A servo motor sits beside a ball screw and drives it by belt. Design the part that ties the motor to the screw's bearing housing and closes the belt case on that side. Datum: screw axis and housing face.

- Housing, 85 mm wide: M5 threads on a 52 x 40 mm rectangle (52 across), and two 4 mm dowels 60 apart. A fixed ring, 44 mm across, stands out at the centre.
- Motor, on the housing's side of the part: centre 97.5 mm aside, 50 mm pilot 3 long, M5 screws on a 70 mm circle. It must slide 2.5 in and 1.5 out to tension the belt. Its pulley, 37 mm across, enters through the part. Two tapped nut bars on the cover's side, 57.5 x 8 mm with round ends, take the motor's screws and slide with the motor.
- Cover: outline 175 x 62 mm, corner radius 3, centred 44.5 aside. Its 1.2 mm rim starts 1.5 mm from the housing face. M2.5 screws at 83.9 to each side of its centre, 27.4 up and down.
- Belt pull 115 N, 29 mm out from the housing face.
- 500 a year.

This is a flat plate with accurate holes, so I mill it from 6061 and anodise it. Everything is cut from the cover's side in one set-up, which keeps the motor's slots true to the dowel holes.

It is 6 mm thick. The belt's pull bends it with 115 x 0.029 = 3.3 N m where it leaves the housing. A section 59.4 x 6 mm has 356 mm³, so the stress is about 9 MPa.

The first 1.5 mm has the case's full outline and meets the cover's rim. The rest is 1.3 mm smaller all round and nests inside the rim with 0.1 mm of play, which locates the cover and hides the joint.

The motor's pilot runs in a slot 50.1 mm wide and 4 mm longer than that. Four 5.5 mm slots allow the same travel. The pilot slot also lets the pulley through, so the motor comes off with its pulley on. A 45 mm hole clears the ring. The dowel holes are 4.03 mm, to slip over the pins.

CAD program (build123d, mm):

```python
"""Motor plate."""

import math
from build123d import *

METRIC = {2.5: (0.45, 2.9, 4.5, 2), 3: (0.5, 3.4, 5.5, 2.5), 4: (0.7, 4.5, 7, 3), 5: (0.8, 5.5, 8.5, 4), 6: (1, 6.6, 10, 5)}
DOWEL_SLIP = 4.03
RAIL_W = 86
RETAINER_D = 44
CASE_W, CASE_H, CASE_R = 175, 62, 3
CASE_MIDDLE = (CASE_W - RAIL_W) / 2
CORNER_SCREW, CORNER_INSET = 2.5, 3.6  # they pass the nut bars over the motor's whole travel
PLATE_LIP = 1.5
PLATE_T, PLATE_PLAY = 6, 0.1  # the motor plate nests in the cover
RIM_WALL = 1.2
RIM_R = 2.1
PLATE_SCREWS = (52, 40)
PLATE_DOWELS = 60
MOTOR_Y = 97.5
SLIDE_IN, SLIDE_OUT = 2.5, 1.5  # the motor's travel for slackening and tensioning the belt
MOTOR_PCD = 70
PILOT_D = 50
SIDES = (-1, 1)


def grid(a, b, middle=0):
    """The corners of a rectangle."""
    return [(middle + s * a / 2, t * b / 2) for s in SIDES for t in SIDES]


MOTOR_SQUARE = MOTOR_PCD / math.sqrt(2)
MOTOR_HOLES = grid(MOTOR_SQUARE, MOTOR_SQUARE)
CORNER_HOLES = grid(CASE_W - 2 * CORNER_INSET, CASE_H - 2 * CORNER_INSET, CASE_MIDDLE)


def case_outline(inset=0, radius=CASE_R):
    with BuildSketch() as outline:
        with Locations((CASE_MIDDLE, 0)):
            RectangleRounded(CASE_W - 2 * inset, CASE_H - 2 * inset, radius)
    return outline.sketch


def motor_slots():
    with BuildSketch() as slots:
        with Locations((MOTOR_Y + (SLIDE_OUT - SLIDE_IN) / 2, 0)):
            SlotCenterToCenter(SLIDE_IN + SLIDE_OUT, PILOT_D + 0.1)
            with Locations(*MOTOR_HOLES):
                SlotCenterToCenter(SLIDE_IN + SLIDE_OUT, METRIC[5][1])
    return slots.sketch


with BuildPart() as plate:
    extrude(case_outline(), amount=PLATE_LIP)
    extrude(case_outline(RIM_WALL + PLATE_PLAY, RIM_R), amount=PLATE_T)
    chamfer(plate.faces().sort_by(Axis.Z)[-1].edges(), 0.3)
    extrude(motor_slots(), amount=PLATE_T, mode=Mode.SUBTRACT)
    Hole(RETAINER_D / 2 + 0.5)
    with Locations(*grid(*PLATE_SCREWS)):
        Hole(METRIC[5][1] / 2)
    with GridLocations(PLATE_DOWELS, 0, 2, 1):
        Hole(DOWEL_SLIP / 2)
    with Locations(*CORNER_HOLES):
        Hole(CORNER_SCREW / 2)

result = plate.part
```
